The rear casing of a servo actuator, 2,000 a year, holds the fixed parts of a speed generator in line with the motor. From its front face (mm), a motor spigot of 29.98 enters 1.5; a steel ring, 29.94 outside, 27 inside, lies at 6 to 16.5; behind it a plastic magnet cage has a rim 29.8 across to 17.5 and a key at the bottom, 2.9 wide, out to 14.4 radius, ending at 19.5. At 22.5, 45 degrees either side of the top, sit two brush holders with 7.8 shanks and 10.5 heads seated at 15.5 radius, each with a key 1.9 wide, reaching 4.9 toward the rear and 2 deep; a grommet for a 6 mm hole sits on top at 22. A flat cover, 30.9 by 2.5, closes the rear flush at 31.5, pulled forward by two long screws, all as light as is practical.

The steel ring carries the magnets' flux, so the casing can be light: 6061-T6, turned from tube at 33 mm outside and left bright.

The front bore is 30 and takes motor spigot, ring and cage in turn. At 17.5 it steps down to 27, and that shoulder stops the cage and sets the magnets' place along the axis. The cage's key needs a way 3 wide, out to 14.6 radius. It is broached, so it runs on to the rear.

Where the holders sit the wall is 3 mm. Spot faces 10.7 across, 1 deep, give their heads a flat seat and leave 2 mm under them, except at the front edge: there the last 0.35 mm lies over the 30 bore and has 0.5 mm of wall, which the shoulder right behind it backs. Each 8 mm hole has a keyway 2 wide toward the rear, which lines the brush up with the shaft. The rear recess, 31 by 2.5, leaves a 1 mm rim round the cover and a 2 mm ledge for the screws to clamp it on.

The part in CadQuery (millimetres):

```python
"""Tacho housing.

Z runs to the rear from the front face, and X points to the top. A name that ends in _AT counts from the actuator's mounting face, 80.5 ahead of the front face.
"""

import math
import cadquery as cq

BODY_D = 33
BODY_R = BODY_D / 2
HOUSING_L, RING_L, CASE_L, BRUSH_END_L, TACHO_L = 41, 3.5, 17, 19, 31.5
CASE_AT = HOUSING_L + RING_L
BRUSH_END_AT = CASE_AT + CASE_L
TACHO_AT = BRUSH_END_AT + BRUSH_END_L
EDGE, LEAD_IN = 0.2, 0.3
MOULDED_GAP = 0.2  # on the diameter, where a moulded piece goes into metal
TACHO_BORE, TACHO_REAR_BORE = 30, 27
RETURN_RING_AT, RETURN_RING_L = 86.5, 10.5
CAGE_AT = RETURN_RING_AT + RETURN_RING_L
CAGE_T = 1
CAGE_KEY_W = 3
CAGE_KEY_R = 14.6
REAR_COVER_D, REAR_COVER_T = 31, 2.5
GROMMET_AT = 102.5
GROMMET_HOLE = 6
BRUSH_ANGLES = (-45, 45)
TACHO_BRUSH_AT = 103
TACHO_HOLDER_D = 10.5
HOLDER_SEAT_R = 15.5
HOLDER_HOLE = 8
HOLDER_KEY_W, HOLDER_KEY_REACH, HOLDER_KEY_L = 2, 4.9, 2  # the keyway in each seat, which lines the brush up with the shaft


def chamfered(corners):
    """The points (diameter, z) of a turned outline; a third number breaks that corner by so much."""
    points = []
    for before, here, after in zip([corners[-1], *corners], corners, [*corners[1:], corners[0]]):
        if len(here) == 2:
            points.append(here)
            continue
        for other in (before, after):
            dr, dz = (other[0] - here[0]) / 2, other[1] - here[1]
            share = here[2] / math.hypot(dr, dz)
            points.append((here[0] + 2 * dr * share, here[1] + dz * share))
    return points


def radial(z, angle, r):
    """A plane whose Z points away from the axis and whose X points to the rear."""
    x, y = math.cos(math.radians(angle)), math.sin(math.radians(angle))
    return cq.Plane(origin=(x * r, y * r, z), xDir=(0, 0, 1), normal=(x, y, 0))


HOLDER_KEYWAY_DEPTH = BODY_R - HOLDER_SEAT_R + HOLDER_KEY_L + 0.3
HOLDER_KEY_CENTRE = HOLDER_KEY_REACH - HOLDER_KEY_W / 2


def holder_seat(holder_d):
    """What is cut for a brush holder, from the skin at z = 0 down: hole, spot face and a keyway toward the rear."""
    hole = cq.Workplane("XY").circle(HOLDER_HOLE / 2).extrude(-BODY_R / 2)
    spot_face = cq.Workplane("XY").circle((holder_d + MOULDED_GAP) / 2).extrude(-(BODY_R - HOLDER_SEAT_R))
    keyway = (
        cq.Workplane("XY")
        .center(HOLDER_KEY_CENTRE / 2, 0)
        .slot2D(HOLDER_KEY_CENTRE + HOLDER_KEY_W, HOLDER_KEY_W)
        .extrude(-HOLDER_KEYWAY_DEPTH)
    )
    return hole.union(spot_face).union(keyway)


RETURN_SHOULDER = CAGE_AT + CAGE_T - TACHO_AT
TACHO_HOUSING_CORNERS = [
    (TACHO_BORE, 0, LEAD_IN), (BODY_D, 0, EDGE), (BODY_D, TACHO_L, EDGE), (REAR_COVER_D, TACHO_L, EDGE), (REAR_COVER_D, TACHO_L - REAR_COVER_T),
    (TACHO_REAR_BORE, TACHO_L - REAR_COVER_T), (TACHO_REAR_BORE, RETURN_SHOULDER), (TACHO_BORE, RETURN_SHOULDER)]

seat = holder_seat(TACHO_HOLDER_D)
housing = (
    cq.Workplane("XZ")
    .polyline([(d / 2, z) for d, z in chamfered(TACHO_HOUSING_CORNERS)])
    .close()
    .revolve(360, (0, 0, 0), (0, 1, 0))
)
cage_key = (
    cq.Workplane("XY")
    .center(-CAGE_KEY_R / 2, 0)
    .rect(CAGE_KEY_R, CAGE_KEY_W)
    .extrude(TACHO_L)
)
housing = housing.cut(cage_key)
for angle in BRUSH_ANGLES:
    place = radial(TACHO_BRUSH_AT - TACHO_AT, angle, BODY_R).location
    housing = housing.cut(cq.Workplane(obj=seat.val().moved(place)))
grommet_hole = (
    cq.Workplane(radial(GROMMET_AT - TACHO_AT, 0, BODY_R))
    .circle(GROMMET_HOLE / 2)
    .extrude(-BODY_R / 2)
)

result = housing.cut(grommet_hole)
```
